Wanted: the housing that joins a spectacle temple to its spring hinge. One piece must serve both sides, turned over. Lengths run rearward from the hinge screw, widths outward from it.

The front bracket's flat face, 4 mm high and reaching 2.5 mm outward, meets the housing at 1.5 mm. Everything sprung lies on a line 0.85 mm outward: a slider with a 2.4 mm square guide to 4.85 mm, then a 1.25 mm stem whose 2.2 mm head ends at 12.95 mm. From 3.75 mm on, the guide's inner side is cut back 0.55 mm. On the stem are a bush, 2.35 in diameter, from 5.05 to 6.25 mm, and a 2.25 mm spring. The housing rides on the slider: up to 0.5 mm rearward as the temple folds or flexes, and up to 0.2 mm forward as the hinge wears. The housing must stop the bush from moving forward against 15 N, after the slider is in.

The temple strip, 1.2 by 4 mm, starts at 14 mm with its outer face 2.5 mm outward. Worst load: 0.8 N sideways, 130 mm back. Sweat gets in. 80,000 a year.

Metal injection moulding in 316 stainless suits a small housing with a deep blind hole, which a sliding core pin forms. The mouth is 2.45 mm square, so the guide can't twist. Behind it the bore is 2.4 mm round with 0.25 degrees of draft, and ends at 13.25 mm.

The bush has to go in from the front, so nothing can block the way until then. Afterwards a 0.9 mm square of the inner wall is staked 0.5 mm inward, just ahead of the bush, into the space that the guide leaves. A 0.6 mm hole at 8 mm oils and drains the bore.

The outside is 4 mm high and symmetrical top to bottom, so it fits either side. Its rear is a wedge that ends in a 0.4 mm land, with a rebate for the strip: 8.5 by 4 mm of braze. The sideways load puts only about 2 MPa on it.

CAD program (OpenSCAD, mm):

```openscad
// Hinge block. Spring housing at the front of either temple. A stake in its inner wall holds the keeper, and a hole drains and oils it.

$fn = 96;
eps = 0.001;

KNUCKLE = 1.5;
HINGE_OUT = 2.5;
END_EDGE = 0.25;
BLOCK_L = 21;
BLOCK_IN = 1.3;
BLOCK_FULL = 6.5;
BLOCK_BLEND = 30;
BLOCK_THIN = 0.4;  // the wedge ends in a land
STAKE_AT = 4.6;  // behind the screw
STAKE_W = 0.9;
STAKE_DEEP = 0.5;
OIL_AT = 8;
OIL_D = 0.6;
BORE_X = 0.85;
BORE_D = 2.4;
BORE_DRAFT = 0.25;
MOUTH = 2.45;
BORE_WALL = 0.4;
STEM_HEAD_T = 0.4;
KEEPER_L = 1.2;
SPRING_L = 6.3;
TAKE_UP = 0.2;
KEEPER_AT = STAKE_AT + STAKE_W / 2;
SPRING_AT = KEEPER_AT + KEEPER_L;
STEM_END = SPRING_AT + SPRING_L;
BORE_END = STEM_END + STEM_HEAD_T + 1.5 * TAKE_UP;
TEMPLE_T = 1.2;
TEMPLE_H = 4;
TEMPLE_IN = HINGE_OUT - TEMPLE_T;
TEMPLE_AT = 12.5;

staked = true;

front = -KNUCKLE;
step = -KNUCKLE - TEMPLE_AT;
rear = -KNUCKLE - BLOCK_L;
inner = [
    [-BLOCK_IN, front],
    [-BLOCK_IN, -BLOCK_FULL],
    [BORE_X - BORE_D / 2 - BORE_WALL, -BORE_END],
    [TEMPLE_IN - BLOCK_THIN, rear]
];

// Arc of radius r that rounds the corner p between a and b, counterclockwise.
function blend(a, p, b, r, n = 12) =
    let (
        u = (a - p) / norm(a - p),
        v = (b - p) / norm(b - p),
        m = (u + v) / norm(u + v),
        half = acos(u * v) / 2,
        c = p + m * r / sin(half),
        mid = atan2(-m[1], -m[0]),
        sweep = 90 - half
    )
    [for (i = [0 : n]) let (t = mid + sweep * (2 * i / n - 1)) c + r * [cos(t), sin(t)]];

// The plane across the spring's bore, so far behind the screw: x outward, y up, z to the rear.
module on_bore(behind) {
    translate([BORE_X, -behind, 0]) rotate([90, 0, 0]) children();
}

module block_bore() {
    on_bore(KEEPER_AT) {
        translate([-MOUTH / 2, -MOUTH / 2, -KEEPER_AT]) cube([MOUTH, MOUTH, KEEPER_AT]);
        translate([0, 0, -eps])
            cylinder(
                h = BORE_END - KEEPER_AT + eps,
                r1 = BORE_D / 2 + eps * tan(BORE_DRAFT),
                r2 = BORE_D / 2 - (BORE_END - KEEPER_AT) * tan(BORE_DRAFT)
            );
    }
}

// The inner wall, run on past both ends of the block.
module inner_profile() {
    polygon(concat(
        [[HINGE_OUT + 1, front + 1], inner[0] + [0, 1]],
        blend(inner[0], inner[1], inner[2], BLOCK_BLEND),
        blend(inner[1], inner[2], inner[3], BLOCK_BLEND),
        [
            inner[3] + (inner[3] - inner[2]) / 10,
            [HINGE_OUT + 1, rear + (inner[3][1] - inner[2][1]) / 10]
        ]
    ));
}

// Everything between the front and rear faces, inward of the outer faces.
module outer_profile() {
    polygon([
        [-BLOCK_IN - 1, front],
        [-BLOCK_IN - 1, rear],
        [TEMPLE_IN, rear],
        [TEMPLE_IN, step],
        [HINGE_OUT, step],
        [HINGE_OUT, front]
    ]);
}

module body() {
    intersection() {
        // rounded along the top and bottom of the inner wall
        hull()
            for (a = [0 : 3.75 : 90])
                linear_extrude(TEMPLE_H - 2 * END_EDGE * (1 - sin(a)), center = true)
                    offset(delta = -END_EDGE * (1 - cos(a))) inner_profile();
        linear_extrude(TEMPLE_H + 2, center = true) outer_profile();
    }
}

module stake() {
    translate([-eps, -STAKE_AT, 0])
        rotate([90, 0, 90])
            linear_extrude(STAKE_DEEP + eps)
                offset(r = STAKE_W / 3) square(STAKE_W / 3, center = true);
}

difference() {
    body();
    block_bore();
    translate([0, -OIL_AT, 0]) rotate([0, -90, 0]) cylinder(h = BLOCK_IN, d = OIL_D);
    if (staked) translate([-BLOCK_IN, 0, 0]) stake();
}
// rooted in the wall and in the shoulder behind the mouth
if (staked) translate([BORE_X - MOUTH / 2, -eps, 0]) stake();
```
